Inside a robot joint, a turning tube carries an encoder ring and needs a bearing at its tip. The drive board above needs a way out for its heat. One part does both.

Datum: the tube's axis, at the top of two heat posts; z up.

- Posts: 25 mm diameter at (85, ±30), each for an M6 screw.
- Bearing 30 × 37 × 4, from z = 0 to 4. The tube ends at z = 4; cables pass through its 28 mm bore and must not rub on it.
- Encoder board below: 80 mm diameter, top at z = -0.4.
- Drive board underside: z = 7.6. Its power stage, about 10 W, sits over a 20 × 48 pad at (38, 0); the pad is 2 mm thick when free.
- Keep clear: motor plug 9 × 24 at (55.5, 0); connector 14 × 3 at (0, 32); 5.5 mm hexagon spacers at (18, ±31) and (-36, 0).
- 400 a year.

Heat and stiffness both ask for solid metal from the tube to the posts, so this is one plate of 6061-T6. At 6 mm thick it leaves 1.6 mm under the board, which squeezes the 2 mm pad firmly.

The plate is laser-cut: a hub of 24 mm radius, a broad part under the pad, and two arms that pass the motor plug on either side with 3 mm to spare. Each arm is 29 mm wide. Over some 50 mm they conduct with 0.05 / (167 × 0.000348) = 0.9 K/W, so 10 W costs about 9 K here.

The bearing's seat is bored to 37.02 mm for bonding, 4.2 mm deep. A 35 mm relief, 0.5 mm deeper, keeps the inner ring free. The lip left above has a 26 mm hole with both edges chamfered, and keeps the cables off the turning tube. With a hole as wide as the tube's 28 mm bore, a cable that lies against the lip would rub on the tube's end too; at 26 mm the lip holds the cables 1 mm clear of that end.

The model, in FreeCAD:

```python
"""Shoulder carrier. Steadies the output tube beside the encoder, and takes the power stage's heat to the housing: 3 K/W on the large joints.
Drawn in the joint's own frame: the top of the heat posts, z = 0 in the brief, lies at z = 203 here."""

import FreeCAD as App
import Part
from FreeCAD import Vector

CLEARANCE = {6: 6.6}
LEAD = 0.5  # lead-in chamfer
CARRIER_T = 6
CARRIER_R = 3
LIP_IN = 1  # how far the carrier's lip stands inside the tube's bore, all round

cable_bore = 28
tip = (30, 37, 4)
carrier_z = 203
carrier_top = carrier_z + CARRIER_T
tube_top = carrier_z + tip[2]

hub, neck, wide, half_width, end, notch, notch_half = 24, 26, 46, 44, 98, 49, 15
post = (85, 30)
m = 6

# Narrower than the tube's bore, so that a cable against the lip stays clear of the tube's end.
lip_hole = cable_bore - 2 * LIP_IN

half = [(0, hub), (neck, hub), (wide, half_width), (end, half_width), (end, notch_half), (notch, notch_half)]
points = [(x, -y) for x, y in half] + half[::-1]
sides = Part.makePolygon([Vector(x, y, carrier_z) for x, y in points])
hub_arc = Part.Arc(Vector(0, hub, carrier_z), Vector(-hub, 0, carrier_z), Vector(0, -hub, carrier_z)).toShape()
outline = Part.Face(Part.Wire(sides.Edges + [hub_arc]))
carrier = outline.extrude(Vector(0, 0, CARRIER_T))
corners = [e for e in carrier.Edges if e.BoundBox.ZLength > CARRIER_T / 2 and e.CenterOfMass.x > 1]
carrier = carrier.makeFillet(CARRIER_R, corners)

# The bearing's seat and the relief over its inner ring, as (diameter, top). The lip above them keeps the cables off the turning tube.
seat, relief = (tip[1] + 0.02, tube_top + 0.2), (tip[1] - 2, tube_top + 0.7)
bore = [
    (0, carrier_z),
    (seat[0] / 2 + LEAD, carrier_z),
    (seat[0] / 2, carrier_z + LEAD),
    (seat[0] / 2, seat[1]),
    (relief[0] / 2, seat[1]),
    (relief[0] / 2, relief[1]),
    (lip_hole / 2 + LEAD, relief[1]),
    (lip_hole / 2, relief[1] + LEAD),
    (lip_hole / 2, carrier_top - LEAD),
    (lip_hole / 2 + LEAD, carrier_top),
    (0, carrier_top),
    (0, carrier_z),
]
profile = Part.Face(Part.makePolygon([Vector(r, 0, z) for r, z in bore]))
carrier = carrier.cut(profile.revolve(Vector(0, 0, 0), Vector(0, 0, 1), 360))

# post screws
x, y = post
for mouth in (Vector(x, -y, carrier_top), Vector(x, y, carrier_top)):
    carrier = carrier.cut(Part.makeCylinder(CLEARANCE[m] / 2, CARRIER_T, mouth, Vector(0, 0, -1)))

result = carrier
Part.show(result)
```
